Behind the rear leather cup of a syringe piston goes a piece that backs the leather and ends the pull stroke. The datum is its face on the leather. The cup is 1.5 mm thick with a 1.5 mm inner heel radius; its lip stands 5.7 mm behind the datum, and the barrel's bore is 32 mm. A rod with a 5 mm shank passes through, and its 6.35 mm shoulder pushes from behind with 100 N. At full draw the piece meets a flat floor, 14 mm across with a 6.5 mm hole, 6.5 mm behind the barrel's end. The lip must then still be in the full bore, which begins 0.5 mm inside that end. It runs in oily, damp air; 1,200 a year.

The stop sets the height. With the top on the floor, the lip lies 6.5 + 5.7 - 13 = -0.8 mm from the barrel's end, so a 13 mm height keeps it 0.3 mm inside the full bore. At 12 mm it would stand 0.2 mm outside the barrel.

Only a hub needs that height. It is 10 mm across, which fits the floor, covers the rod's shoulder and can't enter the guide hole. The flange is 28 mm across and 3.5 mm thick. It leaves 2 mm a side to the bore, so 1.5 mm leather has 0.5 mm to swell before it is pinched.

The edge under the leather is rounded by 1.5 mm to match the cup's heel. The hole is 5.1 mm, an easy fit on the shank. The piece is turned from free-cutting brass bar, drilled, parted and tumbled.

CAD program (OpenSCAD, mm):

```openscad
// Rear plate.

$fn = 96;

bore = 32;  // as drawn over the mandrel
leather = 1.5;
cup_heel = 1.5;
plate_d = bore - 2 * (leather + 0.5);  // leaves the leather room to swell
plate_t = 3.5;
plate_hub_d = 10;
plate_blend = 1;
plate_edge = 0.5;
rear_plate_h = 13;
plate_hole = 5.1;

height = rear_plate_h;
hole = plate_hole;

eps = 0.01;

// points of a quarter arc about c, from angle a to angle b
function arc(c, r, a, b, n = $fn / 4) =
    [for (i = [0 : n]) c + r * [cos(a + (b - a) * i / n), sin(a + (b - a) * i / n)]];

module profile() {
    plate_r = plate_d / 2;
    hub_r = plate_hub_d / 2;

    polygon(concat(
        [[0, 0]],
        arc([plate_r - cup_heel, cup_heel], cup_heel, -90, 0),
        [[plate_r, plate_t - plate_edge], [plate_r - plate_edge, plate_t]],
        // the corner between hub and plate
        arc([hub_r + plate_blend, plate_t + plate_blend], plate_blend, 270, 180),
        [[hub_r, height - plate_edge], [hub_r - plate_edge, height], [0, height]]
    ));
}

difference() {
    rotate_extrude() profile();

    translate([0, 0, -eps])
        cylinder(d = hole, h = height + 2 * eps);
}
```
